At the bottom of a pellet dryer, an inner cone ends in a short spout that passes through a fixed steel ring. Fines and hot air must not get through the gap between them into the space between the dryer's two cones.

Datum: the ring's upper face, on the spout's axis.
- Spout: 57.15 mm outside diameter, upright. It slides down by 0.6 mm as the cone heats up.
- Ring: 58 mm bore, flat on top.
- Above: the cone's floor lies 6 mm over the ring when cold. It may come out somewhat lower through scatter in manufacture, and must never rest on the seal.
- Around: bolt tips stand 2 mm above the ring from a radius of 76 mm outward.
- Up to 140 °C, dry, with plastic dust.
- The cone is lowered in from above, spout first.
- Quantity: 800 a year.

The gap to close is only 0.4 mm wide, but one side of it moves and the parts are never quite concentric. A soft ring that grips the spout follows both. Silicone sponge stands 140 °C and gives way easily, so the spout can still slide.

The hole is 55.15 mm, 2 mm smaller than the spout. The sponge is therefore pushed outward by 1 mm all round and keeps touching if the spout sits off centre by a few tenths.

The outside diameter is 84 mm. That gives a band 13 mm wide on the ring to glue down, so the sliding spout does not drag the seal along, and it stays far inside the bolt tips.

At 3.5 mm thick it leaves 2.5 mm under the cone's floor. Growth takes 0.6 mm, and 1.9 mm remains for scatter. The flat ring is cut from sheet with a steel-rule die.

The part in OpenSCAD (millimetres):

```openscad
// Spout seal. Hugs the spout, and keeps fines and hot air out of the gap between the cones.

$fn = 96;

SEAL_T = 3.5;
SPOUT_D = 57.15;
SPOUT_SEAL_D = 84;
SPOUT_HUG = 2;

eps = 0.01;

bore = SPOUT_D - SPOUT_HUG;
outside = SPOUT_SEAL_D;
t = SEAL_T;

difference() {
    cylinder(d = outside, h = t);
    translate([0, 0, -eps])
        cylinder(d = bore, h = t + 2 * eps);
}
```
